- Foot of a bench robot arm. It carries the first joint's drive and houses the control boards. 1,500 a year.
- Datum: bench plane and vertical axis.
- Drive, let in from above: 74.96 mm body; 76.8 mm collar resting at height 140.3; eight outward-facing M3 threads at 134.2, every 45° from 0°; 2 mm clocking pin at 191.25°, height 139.1, 0.9 proud. Behind it, a 70 mm body reaches down to 77, and a 54 mm circuit board to 67.
- An 84 mm link turns above 142.25. A 7.6 mm elastic band hides the screws.
- Bench: six M5 screws from above, 98 mm circle, at 40, 90, 140, 220, 270 and 320°.
- Bottom plate: 3.04 thick, three M3 screws, 92 mm circle, at 65, 180 and 295°.
- Socket panel: 42 × 58, upright at 0°, 52 from the axis, centred at 38; M2.5 screws at ±15, ±26; 37 × 44 clear behind.
- Tilting moment: 43 N m at rest, 107 peak.

The drive needs a true bore high above a wide, hollow foot. At 1,500 a year a gravity die pays, and A356 fills it well. The room widens towards the foot, so a steel core draws out downwards; a slide forms the panel's window. The slide's 2° draft narrows that window by up to 1 mm on its way in. At 37 × 44 mm behind the panel it would be about 36 × 43 where it meets the room, so it starts at 38.1 × 45.1 and keeps the 37 × 44 asked all the way.

The wall is 4.2 mm, and 3.2 behind the bolts' scallops. At the band's groove (82.4 over 75 mm) the peak moment gives 107 N m / 17,200 mm³ = 6 MPa before the screw holes' share, so casting sets the wall, not strength.

The outside flares from 84 mm at the top to 107 at the foot. Six scallops, 9.5 mm wide, let the M5 heads and their key down to seats 11 mm above the bench, with ribs behind them to keep the wall closed. A drafted boss gives the panel a flat face.

The 75 mm bore, its collar step, the groove, the pin's slot and the flat faces are milled, since the casting can't hold those fits. The M3 screws are countersunk under the band.

The model, in CadQuery:

```python
"""Base."""

import math
import cadquery as cq

J1_SEAM = 142
SLIP = 0.04
EDGE = 0.3
PITCH = {2: 0.4, 2.5: 0.45, 3: 0.5, 4: 0.7}
CLEAR = {2: 2.2, 2.5: 2.7, 3: 3.2, 4: 4.3, 5: 5.5}
SUNK_HEAD = 2.24
SEAM_GAP, RUN_GAP = 0.25, 0.5  # links and module faces stand this far back from the seam
GROOVE_DEPTH = 0.8
HEAD_SUNK = 0.04
COLLAR_STEP, COLLAR_WIDTH = 1, 1.2  # the step in the base that the drive's collar rests on
KEY_D = 2
KEY_WAY, KEY_WAY_LENGTH = 1.7, 4.1  # the clocking pin's slot
BEARING_FRONT = -2.5
BEARING_PILOT = 1.5

# The large joint module
SKIN, BAND, BAND_AT, SEAT, COUNT = 84, 7.6, 7.8, 75, 8
BEARING_WIDTH = 10
RADIAL_SCREW = 3
GROOVE = SKIN - 2 * GROOVE_DEPTH
SPLIT = BEARING_FRONT - BEARING_WIDTH + BEARING_PILOT

STOCK, BORE_STOCK = 1, 1.2  # left on castings for the mill
GROOVE_CUTTER = 8
FOOT_D, BASE_WALL, BASE_DRAFT = 107, 4.2, 2
BASE_FLARE = ((106, 18), (102, 34), (94.5, 52), (88, 76), (85.5, 100))  # diameter, height
BOTTOM_THICK = 3.04
BOLT_PCD, BOLT_ANGLES, BOLT_SEAT, SCALLOP_D, SCALLOP_DRAFT = 98, (40, 90, 140, 220, 270, 320), 11, 9.5, 0.8
BOTTOM_PCD, BOTTOM_ANGLES, BOTTOM_BOSS = 92, (65, 180, 295), 12
BOSS_X, BOSS_WIDTH, BOSS_TOP = 52, 49, 69
PANEL_Z = 38
PANEL_SCREWS = (30, 52)
WINDOW = (37, 44)
BASE_PARTING, BASE_TOP = BOTTOM_THICK - STOCK, J1_SEAM + STOCK


def spaced(count):
    return [360 * k / count for k in range(count)]


def around(tool, angles):
    """Copies of a tool, turned about the base's axis."""
    return cq.Workplane().newObject([tool.val().rotate(cq.Vector(0, 0, 0), cq.Vector(0, 0, 1), a) for a in angles])


def plug_of(points, z=0):
    """A round body about the z axis, through (radius, height) points."""
    return cq.Workplane("XZ", origin=(0, 0, z)).polyline(points).close().revolve(360, (0, 0, 0), (0, 1, 0))


def tapped(d, thread):
    """A tapped hole from z = 0 down."""
    core, depth, lead = (d - PITCH[d]) / 2, thread + 2.5 * PITCH[d], 0.3
    return plug_of([(0, lead), (d / 2, lead), (d / 2, -thread), (core, -thread), (core, -depth),
                    (0, -depth - core / math.tan(math.radians(70)))])


def base_skin():
    skin = (
        cq.Workplane("XZ")
        .spline([(FOOT_D / 2, BASE_PARTING), *[(d / 2, z) for d, z in BASE_FLARE], (SKIN / 2 - 0.1, BASE_TOP)],
                tangents=[(-0.03, 1), (-0.018, 1)])
        .lineTo(0, BASE_TOP)
        .lineTo(0, BASE_PARTING)
        .close()
        .revolve(360, (0, 0, 0), (0, 1, 0))
    )
    length = BOSS_X + STOCK + 2
    boss = (
        cq.Workplane("XY", origin=(length / 2, 0, BASE_PARTING))
        .rect(length, BOSS_WIDTH)
        .extrude(BOSS_TOP - BASE_PARTING, taper=BASE_DRAFT)
    )
    scallop = (
        cq.Workplane("XY", origin=(BOLT_PCD / 2 + 4, 0, BOLT_SEAT))
        .slot2D(8 + SCALLOP_D, SCALLOP_D)
        .extrude(BASE_FLARE[-1][1] + 5 - BOLT_SEAT, taper=-SCALLOP_DRAFT)
    )
    return skin.union(boss).cut(around(scallop, BOLT_ANGLES))


def base_room():
    seat, bore = J1_SEAM + SPLIT - 1, SEAT / 2 - BORE_STOCK
    room = (
        cq.Workplane("XZ")
        .spline([(FOOT_D / 2 - BASE_WALL, BASE_PARTING), *[(d / 2 - BASE_WALL, z) for d, z in BASE_FLARE]],
                tangents=[(-0.04, 1), (-0.035, 1)])
        .lineTo(SEAT / 2 + 0.3, seat - 5)
        .lineTo(bore + 0.2, seat)
        .lineTo(bore - 0.3, BASE_TOP)
        .lineTo(0, BASE_TOP)
        .lineTo(0, BASE_PARTING)
        .close()
        .revolve(360, (0, 0, 0), (0, 1, 0))
    )
    # ribs behind the bolts' scallops
    rib = cq.Workplane(obj=cq.Solid.makeCone(SCALLOP_D / 2 + 3, SCALLOP_D / 2 + 4.8, BASE_FLARE[-1][1],
                                             cq.Vector(BOLT_PCD / 2, 0, BASE_PARTING), cq.Vector(0, 0, 1)))
    boss = cq.Workplane(obj=cq.Solid.makeCone(BOTTOM_BOSS / 2, BOTTOM_BOSS / 2 + 1.5, BASE_FLARE[-2][1],
                                              cq.Vector((BOTTOM_PCD + 5) / 2, 0, BASE_PARTING), cq.Vector(0, 0, 1)))
    return room.cut(around(rib, BOLT_ANGLES)).cut(around(boss, BOTTOM_ANGLES))


def base_window():
    # the draft takes up to 1.4 of this before the room
    outline = cq.Sketch().rect(WINDOW[0] + 1.5, WINDOW[1] + 1.5).vertices().fillet(3)
    plane = cq.Plane(origin=(BOSS_X + 5, 0, PANEL_Z), xDir=(0, 1, 0), normal=(-1, 0, 0))
    return cq.Workplane(plane).placeSketch(outline).extrude(25, taper=BASE_DRAFT)


def module_seat(depth):
    collar, stop = SEAT / 2 + COLLAR_STEP, -RUN_GAP - COLLAR_WIDTH
    return plug_of([(0, 3), (SKIN / 2 + 1, 3), (SKIN / 2 + 1, -SEAM_GAP), (collar, -SEAM_GAP), (collar, stop),
                    (SEAT / 2 + EDGE, stop), (SEAT / 2, stop - EDGE), (SEAT / 2, -depth), (0, -depth)], J1_SEAM)


def band_groove():
    return (
        cq.Workplane("XY", origin=(0, 0, J1_SEAM - BAND_AT - BAND / 2))
        .circle(GROOVE / 2 + GROOVE_CUTTER)
        .circle(GROOVE / 2)
        .extrude(BAND)
    )


def key_way():
    return (
        cq.Workplane("XY", origin=(SEAT / 2, 0, J1_SEAM))
        .rect(2 * KEY_WAY, KEY_D + SLIP)
        .extrude(-KEY_WAY_LENGTH)
        .edges("|Z")
        .fillet(0.8)
        .rotate((0, 0, 0), (0, 0, 1), 180 + 90 / COUNT)
    )


def band_holes():
    """Countersunk screws under the band."""
    d, sink, lead = CLEAR[RADIAL_SCREW], SUNK_HEAD * RADIAL_SCREW + 2 * HEAD_SUNK, 0.03
    depth = (GROOVE - SEAT) / 2 + 0.4
    hole = (
        plug_of([(0, lead), (sink / 2 + lead, lead), (d / 2, (d - sink) / 2), (d / 2, -depth), (0, -depth)])
        .rotate((0, 0, 0), (0, 1, 0), 90)
        .translate((GROOVE / 2, 0, J1_SEAM - BAND_AT))
    )
    return around(hole, spaced(COUNT))


def bolt_holes():
    hole = (
        cq.Workplane("XY", origin=(BOLT_PCD / 2, 0, BOTTOM_THICK - 0.3))
        .circle(CLEAR[5] / 2)
        .extrude(BOLT_SEAT - BOTTOM_THICK + 0.4)
    )
    return around(hole, BOLT_ANGLES)


def bottom_holes():
    hole = tapped(3, 6).rotate((0, 0, 0), (1, 0, 0), 180).translate((BOTTOM_PCD / 2, 0, BOTTOM_THICK))
    return around(hole, BOTTOM_ANGLES)


def panel_holes():
    hole = tapped(2.5, 4.8).val()
    return (
        cq.Workplane("YZ", origin=(BOSS_X, 0, PANEL_Z))
        .rarray(*PANEL_SCREWS, 2, 2)
        .eachpoint(lambda place: hole.moved(place), True)
    )


def make_base():
    below = cq.Workplane("XY", origin=(0, 0, BOTTOM_THICK)).rect(2 * FOOT_D, 2 * FOOT_D).extrude(-5)
    panel = cq.Workplane("YZ", origin=(BOSS_X, 0, PANEL_Z)).rect(2 * BOSS_WIDTH, 2 * PANEL_Z).extrude(5)
    base = base_skin().cut(base_room()).cut(base_window()).cut(below).cut(panel)
    base = base.faces(">X").edges("<Y or >Y or >Z").chamfer(EDGE)
    base = base.cut(module_seat(-SPLIT + 8)).cut(band_groove()).cut(key_way())
    return base.cut(bolt_holes()).cut(bottom_holes()).cut(panel_holes()).cut(band_holes())


result = make_base()
```
